Job: hold the top of a toy helicopter's gearbox to the frame behind it. One link sits on each side, so 1,000,000 a year.

Measure from the rear axle's centre, forward. A second axle lies 24 mm ahead at the same height. Both are cross-shaped, 4.8 mm over the tips with 1.8 mm arms, and run across the model with their arms upright and level. On each, 3.9 mm of length is left for the link, outside a spacer. The link must fix the angle between the two axles. The frame's upright stands 4.3 mm behind the rear axle's centre.

A child leaning on the gearbox puts about 14 N down on the front axle of each link, for seconds. Treat the rear end as held. The link goes on and off by hand, without tools. Any free length should offer the kit's usual 4.9 mm pin holes at 8 mm pitch.

Two axles that must keep their angle call for a cross hole at each end of a flat bar. The bar is 3.9 mm thick to use the axle length left, and 7.4 mm wide, so its round end clears the upright by 0.6 mm. Two round pin holes fill the space between.

Each cross hole grips two opposite arm tips by 0.04 mm. A 1 mm slit leads from it into a window cut right through, so the wall springs open instead of standing in tension.

The window leaves two rims 1.1 mm deep, the weak point. At the rear one, 14 N × 20 mm / 6.3 mm gives 44 N along each rim, or 10 MPa. Local bending adds about 13 MPa. ABS takes that for seconds, but not for good.

It is moulded in a two-plate tool pulled along the holes.

CAD program (CadQuery, mm):

```python
"""Gearbox link."""

import math
import cadquery as cq

U = 8
PLAY = 0.2
THICK = U - PLAY
THIN = THICK / 2
WIDTH = 7.4
BORE, SEAT, SEAT_DEPTH = 4.9, 6.2, 0.8
AXLE = 4.8
ARM = 1.8
ARM_FILLET = 0.4
DRAFT = 1
GRIP = 0.04  # of an axle in a cross hole
LAND, SNUG = 0.6, 0.02  # a cross hole bears on the tips of two arms, and is snug on their flanks
RELIEF, RELIEF_FILLET = 2, 0.4  # its other slot clears the axle, so that the wall can spring oval
MOUTH, MOUTH_DRAFT = 1, 3  # a pin hole is straight in its middle, and opens out towards each seat; a cross hole is straight throughout
SLIT = 1
RIM, RING, POCKET_FILLET = 1.1, 7.2, 0.3


def upright_cross_hole():
    """The room of a cross hole along z, which grips along y."""
    lands = cq.Workplane().box(U, LAND, THIN).cut(cq.Workplane().cylinder(THIN, (AXLE - GRIP) / 2))
    return (
        cq.Workplane()
        .box(U, ARM + SNUG, THIN)
        .union(cq.Workplane().box(RELIEF, U, THIN))
        .intersect(cq.Workplane().cylinder(THIN, BORE / 2))
        .edges("|Z")
        .filter(lambda e: abs(e.Center().y) > ARM)
        .fillet(RELIEF_FILLET)
        .edges("|Z")
        .filter(lambda e: math.hypot(e.Center().x, e.Center().y) < ARM)
        .fillet(ARM_FILLET)
        .cut(lands)
        .rotate((0, 0, 0), (0, 0, 1), 90)
    )


def pin_hole():
    """The room of a pin hole along z, with a seat for collar or lip in each face."""
    straight = THIN / 2 - SEAT_DEPTH - MOUTH
    spread = math.tan(math.radians(MOUTH_DRAFT))
    return (
        cq.Workplane("XZ")
        .polyline(
            [
                (0, 0),
                (BORE / 2, 0),
                (BORE / 2, straight),
                (BORE / 2 + MOUTH * spread, straight + MOUTH),
                (SEAT / 2 - SEAT_DEPTH * spread, straight + MOUTH),
                (SEAT / 2, THIN / 2),
                (0, THIN / 2),
            ]
        )
        .close()
        .revolve(360, (0, 0, 0), (0, 1, 0))
        .mirror("XY", union=True)
    )


def window():
    """The drafted window between two neighbouring holes, with a slit into the hole on its left."""

    def side(y):
        return U / 2 - math.sqrt((RING / 2) ** 2 - y**2)

    top, slit = WIDTH / 2 - RIM, SLIT / 2
    middle = (top + slit) / 2
    section = (
        cq.Sketch()
        .arc((side(top), -top), (side(0), 0), (side(top), top))
        .segment((-side(top), top))
        .arc((-side(middle), middle), (-side(slit), slit))
        .segment((-U / 2, slit))
        .segment((-U / 2, -slit))
        .segment((-side(slit), -slit))
        .arc((-side(middle), -middle), (-side(top), -top))
        .close()
        .assemble()
        .vertices(">Y or <Y")
        .fillet(POCKET_FILLET)
        .reset()
    )
    return (
        cq.Workplane("XY", origin=(0, 0, -THIN / 2))
        .placeSketch(section)
        .extrude(THIN / 2, taper=DRAFT)
        .mirror("XY", union=True)
    )


# A beam with a row of four holes; a slit and a window let each cross hole spring.
length = 3 * U
result = (
    cq.Workplane()
    .center(length / 2, 0)
    .slot2D(length + WIDTH, WIDTH)
    .extrude(THIN / 2, taper=DRAFT)
    .mirror("XY", union=True)
)

for x in (U, 2 * U):
    result = result.cut(pin_hole().translate((x, 0, 0)))

for x, angle in ((0, 0), (length, 180)):
    for room in (upright_cross_hole(), window().translate((U / 2, 0, 0))):
        result = result.cut(room.rotate((0, 0, 0), (0, 0, 1), angle).translate((x, 0, 0)))
```
